Close the gear room of a small steering servo and hold its upper shaft ends. Datum: middle of the 40 × 20 mm case (corners R2.3), heights from the ledge you land on, +x toward the output.

- Case: register 38.4 × 18.4, 0.9 deep; M2 threads at (±17.7, ±7.7) and (3.2, ±7.7); heads 3.4 across, seated at 6.2.
- Output, x 9.7: bearing 6 × 10 × 2.5 from 5.6; wheel 16.5 across, up to 2.3.
- Steel bushes, 4.02 across, 2 long with the last 0.6 tapered, from 5.35, at x −0.8 and −9.8.
- Gears: at −0.8, 14 across, 2.7 to 5.2; at −9.8, 9 across up to 2.3, then 5.44 up to 5.2.
- Stop: the output's lug, 3 wide, radius 6.9, up to 5.2, halts 95° either side of +x under 3.68 N m.
- Horn hub underside: 9.5.

Bearing load 450 N. Yearly: 3,000.

The cover places three shaft ends, so I mill it from 6061-T6 bar in two set-ups and anodise it. Casting would still leave every seat to machine. The spigot has 0.025 mm of play a side in the register.

The bearing's top comes to 8.1, just above the 8.0 crown, so a 13 mm boss, 1 high, closes over it. The seat is 9.99 mm for a light press, with a wider mouth to start the ring. The bush seats are reamed to 4.0, and their last 0.5 mm stays as drilled.

The pocket rises in steps. Up to 2.7 it clears the output wheel by 0.2 mm all round. Above that it leaves two flat shoulders, offset by half the lug's width so that the lug lands face to face. Over the outer gear, where only a bush needs depth, I take the ceiling up to leave a 1.2 mm roof and save weight; a 5.8 mm boss stays round the bush. Six corner and side reliefs sink the screw heads.

The part in FreeCAD (millimetres):

```python
"""Top cover, crown up. Here z = 0 is the base of the case, 29 mm below the ledge that the brief measures from."""

import math

import FreeCAD as App
import Part
from FreeCAD import Vector

LENGTH, WIDTH, HEIGHT = 40, 20, 37
CORNER = 2.3
TOP_SEAM = 30
TOP_BEVEL = 0.5
RELIEF, RELIEF_DEPTH = 4.5, 1.8
SIDE_SCREW_X, SIDE_RELIEF = 3.2, 3.8
BOSS_D, BOSS_HEIGHT, BOSS_BEVEL = 13, 1, 0.6
M2_CLEAR = 2.2
SCREW_X, SCREW_Y = LENGTH / 2 - CORNER, WIDTH / 2 - CORNER
CORNER_SCREWS = [(x, y) for x in (SCREW_X, -SCREW_X) for y in (SCREW_Y, -SCREW_Y)]
SIDE_SCREWS = [(SIDE_SCREW_X, SCREW_Y), (SIDE_SCREW_X, -SCREW_Y)]


class Teeth:
    def __init__(self, module, count, shift, addendum=0.9):
        self.module = module
        self.count = count
        self.shift = shift
        self.addendum = addendum

    @property
    def pitch(self):
        return self.module * self.count / 2

    @property
    def tip(self):
        return self.pitch + self.module * (self.addendum + self.shift)


SHIFT = 0.4
PINION_2, WHEEL_3 = Teeth(0.4, 11, SHIFT), Teeth(0.4, 34, -SHIFT)
PINION_3, OUTPUT_WHEEL = Teeth(0.5, 10, SHIFT), Teeth(0.5, 32, -SHIFT)
OUTPUT_X = 9.7
CENTRE_X = OUTPUT_X - OUTPUT_WHEEL.pitch - PINION_3.pitch
OUTER_X = CENTRE_X - WHEEL_3.pitch - PINION_2.pitch
WHEEL_3_FACE = 2.5
TRAIN_TOP = 34.2
GEAR_CLEAR = 0.2
END_PLAY = 0.15
WHEEL_3_LEVEL = TRAIN_TOP - WHEEL_3_FACE
PRESS = 0.01
LEAD_IN, SMALL_LEAD_IN, EDGE = 0.3, 0.15, 0.1
BUSH_D = 4
BUSH_LENGTH = 2
BUSH_LEVEL = TRAIN_TOP + END_PLAY
REAMER_LEAD, REAM_STOCK = 0.5, 0.1  # the last of each seat stays as drilled, and the bushes taper there
BEARING_D = 10
BEARING_WIDTH = 2.5
BEARING_RELIEF = 8.8
UPPER_BEARING_LEVEL = 34.6
SPLINE_TOP = 42
RELIEF_STEP = 0.2
STOP_WIDTH = 3
STOP_ANGLE = 95
SHAFT_HOLE = 6.2
RIM = 0.8
REGISTER = 1
TOP_PLAY = 0.025
TOP_LEDGE = TOP_SEAM - REGISTER
GEAR_ROOM_END = OUTPUT_WHEEL.tip + GEAR_CLEAR
CEILING, HIGH_CEILING, BUSH_BOSS_D, POCKET_CORNER = 34.6, 35.8, 5.8, 1.7
HIGH_POCKET, HIGH_POCKET_CORNER = (11.6, 15), 4


def cylinder(radius, x, y, bottom, top):
    return Part.makeCylinder(radius, top - bottom, Vector(x, y, bottom))


def prism(curves, height):
    wire = Part.Wire([c.toShape() for c in curves])
    return Part.Face(wire).extrude(Vector(0, 0, height))


def upright_edges(shape):
    return [e for e in shape.Edges if isinstance(e.Curve, Part.Line) and abs(e.tangentAt(e.FirstParameter).z) > 0.99]


def edges_at(shape, z):
    return [e for e in shape.Edges if abs(e.CenterOfMass.z - z) < 1e-3]


def rounded_block(length, width, corner, x, y, bottom, top):
    """A block centred on (x, y), with its upright edges rounded."""
    block = Part.makeBox(length, width, top - bottom, Vector(x - length / 2, y - width / 2, bottom))
    return block.makeFillet(corner, upright_edges(block))


def case_block(bottom, top, inset=0):
    return rounded_block(LENGTH - 2 * inset, WIDTH - 2 * inset, CORNER - inset, 0, 0, bottom, top)


def side_relief(side, bottom, height):
    """The round-ended relief of a side screw, open to the side of the case."""
    left, right = SIDE_SCREW_X - SIDE_RELIEF / 2, SIDE_SCREW_X + SIDE_RELIEF / 2
    y, end = side * SCREW_Y, side * (WIDTH / 2 + CORNER)
    a, b = Vector(left, end, bottom), Vector(left, y, bottom)
    c, d = Vector(right, y, bottom), Vector(right, end, bottom)
    middle = Vector(SIDE_SCREW_X, y - side * SIDE_RELIEF / 2, bottom)
    return prism([Part.LineSegment(a, b), Part.Arc(b, middle, c), Part.LineSegment(c, d), Part.LineSegment(d, a)], height)


def crown():
    """The outer part of the cover, inside its screw reliefs."""
    bottom = HEIGHT - RELIEF_DEPTH
    block = Part.makeBox(LENGTH, WIDTH, RELIEF_DEPTH, Vector(-LENGTH / 2, -WIDTH / 2, bottom))
    for x in (-LENGTH / 2, LENGTH / 2):
        for y in (-WIDTH / 2, WIDTH / 2):
            block = block.cut(rounded_block(2 * RELIEF, 2 * RELIEF, RELIEF - CORNER, x, y, bottom, HEIGHT))
    for side in (1, -1):
        block = block.cut(side_relief(side, bottom, RELIEF_DEPTH))
    block = block.removeSplitter()
    return block.makeChamfer(TOP_BEVEL, edges_at(block, HEIGHT))


def outer_pocket():
    """The top cover's pocket over the second gear."""
    start, end = -OUTPUT_X - GEAR_ROOM_END, SIDE_SCREW_X - SIDE_RELIEF / 2 - RIM
    pocket = Part.makeBox(end - start, 2 * GEAR_ROOM_END, CEILING - TOP_LEDGE, Vector(start, -GEAR_ROOM_END, TOP_LEDGE))
    pocket = pocket.makeFillet(POCKET_CORNER, [e for e in upright_edges(pocket) if abs(e.CenterOfMass.x - end) < 1e-3])
    return pocket.makeFillet(GEAR_ROOM_END - RIM, [e for e in upright_edges(pocket) if abs(e.CenterOfMass.x - start) < 1e-3])


def stop_pocket():
    """The pocket above the output wheel; it leaves two shoulders, which the stop lug meets face to face."""
    angle = math.radians(STOP_ANGLE)
    along = Vector(math.cos(angle), math.sin(angle), 0)
    across = Vector(math.sin(angle), -math.cos(angle), 0)
    centre = Vector(OUTPUT_X, 0, TOP_LEDGE)
    apex = Vector(OUTPUT_X - STOP_WIDTH / 2 / math.sin(angle), 0, TOP_LEDGE)

    # Rounded corner between the shoulder and the round wall
    offset = POCKET_CORNER - STOP_WIDTH / 2
    reach = GEAR_ROOM_END - POCKET_CORNER
    corner = centre + across * offset + along * math.sqrt(reach**2 - offset**2)
    outward = (corner - centre).normalize()
    start = corner - across * POCKET_CORNER
    middle = corner + (outward - across).normalize() * POCKET_CORNER
    end = centre + outward * GEAR_ROOM_END
    low_start, low_middle, low_end = [Vector(p.x, -p.y, p.z) for p in (start, middle, end)]

    return prism(
        [
            Part.LineSegment(apex, start),
            Part.Arc(start, middle, end),
            Part.Arc(end, centre + Vector(GEAR_ROOM_END, 0, 0), low_end),
            Part.Arc(low_end, low_middle, low_start),
            Part.LineSegment(low_start, apex),
        ],
        CEILING - TOP_LEDGE,
    )


def high_pocket():
    """The lightened part of the top cover's ceiling, round the boss of the outer bush."""
    pocket = rounded_block(*HIGH_POCKET, HIGH_POCKET_CORNER, OUTER_X, 0, TOP_LEDGE, HIGH_CEILING)
    return pocket.cut(cylinder(BUSH_BOSS_D / 2, OUTER_X, 0, TOP_LEDGE, HIGH_CEILING))


# Bevelled crown inside the six screw reliefs, walls, spigot and output boss
walls = case_block(TOP_SEAM, HEIGHT - RELIEF_DEPTH)
spigot = case_block(TOP_LEDGE, TOP_SEAM, RIM + TOP_PLAY)
spigot = spigot.makeChamfer(SMALL_LEAD_IN, edges_at(spigot, TOP_LEDGE))
boss = cylinder(BOSS_D / 2, OUTPUT_X, 0, HEIGHT, HEIGHT + BOSS_HEIGHT)
boss = boss.makeChamfer(BOSS_BEVEL, edges_at(boss, HEIGHT + BOSS_HEIGHT))
cover = walls.multiFuse([crown(), spigot, boss]).removeSplitter()

# Gear pocket in three steps
cuts = [
    cylinder(GEAR_ROOM_END, OUTPUT_X, 0, TOP_LEDGE, WHEEL_3_LEVEL),
    stop_pocket(),
    cylinder(BEARING_D / 2 + SMALL_LEAD_IN, OUTPUT_X, 0, TOP_LEDGE, CEILING),
    cylinder(WHEEL_3.tip + GEAR_CLEAR, CENTRE_X, 0, TOP_LEDGE, CEILING),
    outer_pocket(),
    high_pocket(),
]

# Bearing seat with a wider mouth to start the bearing, bush seats and screw holes
seat = UPPER_BEARING_LEVEL + BEARING_WIDTH
cuts += [
    cylinder((BEARING_D - PRESS) / 2, OUTPUT_X, 0, 0, seat),
    cylinder(BEARING_RELIEF / 2, OUTPUT_X, 0, 0, seat + RELIEF_STEP),
    cylinder((BEARING_D + EDGE) / 2, OUTPUT_X, 0, 0, CEILING + LEAD_IN),
    cylinder(SHAFT_HOLE / 2, OUTPUT_X, 0, 0, SPLINE_TOP),
]
for x in (CENTRE_X, OUTER_X):
    cuts += [
        cylinder(BUSH_D / 2, x, 0, BUSH_LEVEL, BUSH_LEVEL + BUSH_LENGTH - REAMER_LEAD),
        cylinder((BUSH_D - REAM_STOCK) / 2, x, 0, BUSH_LEVEL, BUSH_LEVEL + BUSH_LENGTH),
        Part.makeCone(BUSH_D / 2 + EDGE, BUSH_D / 2, EDGE, Vector(x, 0, CEILING)),
    ]
for x, y in CORNER_SCREWS + SIDE_SCREWS:
    cuts.append(cylinder(M2_CLEAR / 2, x, y, 0, HEIGHT))

for tool in cuts:
    cover = cover.cut(tool)

result = cover.removeSplitter()
Part.show(result)
```
